- Put a servo motor's torque into the large gear that turns a robot on its base.
- Datum: the shoulder on the motor's shaft; lengths count toward the shaft's end.
- Shaft: 32 across, ends at 83, with an M8 thread 19 deep in its end. A 10 wide key stands from 23 to 79, its top 19 from the axis.
- Mating gear: module 2.5, 98 teeth, 20°, axis 150 away, teeth from 68 to 92.
- Other gears turn across the shaft's line from 99.7 on; nothing may touch them, fastenings included.
- The part goes in with the motor, through a hole of 102.
- Peak torque 75 N m, both ways; up to 3,500 rpm, in grease.
- It must come off without force on the motor's bearings.
- No gear grinder; the mesh needs 0.25 backlash.
- Yearly need: 1,200.

At a centre distance of 150, module 2.5 and a 98-tooth mate, this gear has 22 teeth. Their face is 26 wide, so it covers the mate's 24. Peak load is 75 / 0.0275 = 2.7 kN, about 140 MPa at the roots, which case-hardened 16MnCr5 takes easily. The teeth are hobbed, then barrel-finished, with 0.125 taken off for backlash.

The teeth sit far out on the shaft, so a long hub reaches back to the shoulder. It is 48 across, just under the teeth's root diameter of 48.75, and the hob runs out over it freely.

The bore is ground to 32.04, which slides on by hand. The key carries the torque: 75 N m / 16 mm / (3 × 56) = 28 MPa. An end screw with a washer draws the part against the shoulder. The washer lies in a recess, 37.5 across and 8 deep, whose floor is 1 mm beyond the shaft's end, so it clamps the pinion and not the shaft. With a 5 mm washer the screw's head ends at 97, clear of the other gears by 2.7.

The model, in FreeCAD:

```python
"""J1 pinion."""

import math
import FreeCAD as App
import Part
from FreeCAD import Vector

UP = Vector(0, 0, 1)
ORIGIN = Vector(0, 0, 0)

SLIP = 0.04
SPUR_BACKLASH = 0.05  # in modules, off each spur gear: 0.2 in a mesh of module 2 and 0.25 in J1's, of which the quench takes 0.15 and 0.18 at most
LEAD = 0.5  # chamfer on turned edges
SHAFT_D, SHAFT, WASHER_D = 32, 90, 37  # the main motor's shaft, and the washer on its end
SHAFT_SHOULDER = 7  # from a motor's face; its pinion slides on over the key, and a screw in the shaft's end draws it against this shoulder
END_GAP, WASHER_PLAY = 1, 0.5  # its washer bears on the pinion, clear of the shaft's end; round the washer, in its recess

MODULE, TEETH = 2.5, 22
START, WIDTH = 66, 26
LENGTH = START + WIDTH
HUB_D, TIP_D = 48, 60
KEY_WIDTH, KEY_TOP = 10, 19.3


def polar(r, angle):
    """The point r along a ray at that angle."""
    a = math.radians(angle)
    return Vector(r * math.cos(a), r * math.sin(a), 0)


def turn():
    """The blank, with a sliding fit on the motor's shaft and the recess for the washer."""
    hub, tip = HUB_D / 2, TIP_D / 2
    bore, recess = (SHAFT_D + SLIP) / 2, (WASHER_D + WASHER_PLAY) / 2
    floor = SHAFT + END_GAP - SHAFT_SHOULDER
    outside = [
        (hub - LEAD, 0), (hub, LEAD), (hub, START),
        (tip - LEAD, START), (tip, START + LEAD), (tip, LENGTH - LEAD), (tip - LEAD, LENGTH),
    ]
    inside = [
        (bore + LEAD, 0), (bore, LEAD), (bore, floor - LEAD), (bore + LEAD, floor),
        (recess, floor), (recess, LENGTH - LEAD), (recess + LEAD, LENGTH),
    ]
    points = [Vector(r, 0, z) for r, z in outside + inside[::-1]]
    profile = Part.Face(Part.makePolygon(points + points[:1]))
    # start the revolution in a tooth gap, so that its seam splits no tooth
    profile.rotate(ORIGIN, UP, 180 / TEETH)
    return profile.revolve(ORIGIN, UP, 360)


def half_gap(module, teeth, backlash, r):
    """Half the angle between two 20 degree involute teeth, at a radius."""
    pitch, angle = module * teeth / 2, math.radians(20)
    roll = math.acos(min(pitch * math.cos(angle) / r, 1))
    return math.degrees((math.pi * module / 2 + backlash) / (2 * pitch) - math.tan(angle) + angle + math.tan(roll) - roll)


def tooth_gap(module, teeth, backlash):
    """The gap between two teeth, centred on +X."""
    pitch = module * teeth / 2
    base, root, tip = pitch * math.cos(math.radians(20)), pitch - 1.25 * module, pitch + 1.15 * module

    def flank(r, side):
        return polar(r, side * half_gap(module, teeth, backlash, r))

    def arc(side, *shares):
        return Part.Arc(*(flank(base + share * (tip - base), side) for share in shares)).toShape()

    peak = Vector(tip + module, 0, 0)
    return Part.Face(Part.Wire([
        Part.makeLine(flank(root, -1), flank(base, -1)),
        arc(-1, 0, 0.08, 0.3),
        arc(-1, 0.3, 0.6, 1),
        Part.makeLine(flank(tip, -1), peak),
        Part.makeLine(peak, flank(tip, 1)),
        arc(1, 1, 0.6, 0.3),
        arc(1, 0.3, 0.08, 0),
        Part.makeLine(flank(base, 1), flank(root, 1)),
        Part.makeLine(flank(root, 1), flank(root, -1)),
    ]))


def make_spur_gear():
    """A tooth and the keyway lie on +X."""
    gap = tooth_gap(MODULE, TEETH, SPUR_BACKLASH * MODULE).extrude(Vector(0, 0, WIDTH))
    gap.translate(Vector(0, 0, START))
    gaps = [gap.rotated(ORIGIN, UP, (k + 0.5) * 360 / TEETH) for k in range(TEETH)]
    keyway = Part.makeBox(KEY_TOP, KEY_WIDTH, LENGTH, Vector(0, -KEY_WIDTH / 2, 0))
    return turn().cut(gaps).cut(keyway)


result = make_spur_gear()
Part.show(result)
```
